- Bearing on the undriven side of a tilting loudspeaker, and the passage for its cable.
- Datum: the outer face of the fixed cheek's 2.5 mm web, measured inward.
- Cheek: printed nylon, with a 16.1 mm hole through the web. Outside it lies a recess 27 mm across. A cover's two feet reach into that to 2 mm from the web, 9.5 to 12.5 mm off the axis.
- Loudspeaker shell: printed nylon, starting 2.8 mm in, with a 16.2 mm hole through a wall about 5 mm thick.
- The cable is 4 mm thick, and its plug of about 9 × 5 mm has to pass. In the recess the cable turns at a right angle, into a channel that runs up inside the cheek.
- Motion: 90° at up to 60°/s, now and then.
- Load: about 10 N, the half of a 0.6 kg loudspeaker at 3 g.
- No lubrication; dust and showers.
- 150 a year.

Ten newtons and slow turning ask for no ball bearing. Acetal runs dry on nylon and doesn't mind water, so the part is a flanged sleeve, turned, drilled and parted in one chucking.

The sleeve is 15.9 mm outside. That is 0.2 mm loose in the cheek and 0.3 mm in the shell, enough for printed holes. It is 8 mm long: 2.5 mm lie in the web and a little over 5 mm in the shell. The pressure there is 10 / (15.9 × 5.2), about 0.1 MPa.

A flange of 26 mm diameter and 2 mm thickness lies in the recess. The cover's feet stand on it, so the trunnion can't creep out and needs no screw of its own.

The bore is 11 mm, which lets the cable's plug through and still leaves nearly 2.5 mm of wall. A small taper at the tip helps it find the shell's hole during assembly.

Both rims of the bore have a 1 mm radius. The cable bends over the outer one and moves whenever the loudspeaker tilts, and on a sharp rim it would chafe. The inner rim is rounded in the same chucking as the rest, the outer one after parting, in a second.

CAD program (FreeCAD, mm):

```python
"""Horn trunnion. z = 0 is the outer face of the cheek's web, and z points outward: what the brief measures inward is -z here."""

import FreeCAD as App
import Part
from FreeCAD import Vector

TRUNNION = (26, 16, 11)
RIM_R = 1  # both rims of the bore, where the cable rubs


def spin(profile):
    """Revolves a half section, given as (radius, place along the axis)."""
    points = [Vector(r, 0, z) for r, z in profile]
    face = Part.Face(Part.makePolygon(points + points[:1]))
    return face.revolve(Vector(0, 0, 0), Vector(0, 0, 1), 360)


TRUNNION_SECTION = [(TRUNNION[2] / 2, -8), (TRUNNION[1] / 2 - 0.6, -8), (TRUNNION[1] / 2 - 0.05, -7.4), (TRUNNION[1] / 2 - 0.05, 0), (TRUNNION[0] / 2, 0), (TRUNNION[0] / 2, 2), (TRUNNION[2] / 2, 2)]


def make_horn_trunnion():
    trunnion = spin(TRUNNION_SECTION)
    circles = [e for e in trunnion.Edges if isinstance(e.Curve, Part.Circle)]
    rims = sorted(circles, key=lambda e: e.Curve.Radius)[:2]  # the bore's rims are the two smallest circles
    return trunnion.makeFillet(RIM_R, rims)


result = make_horn_trunnion()
Part.show(result)
```
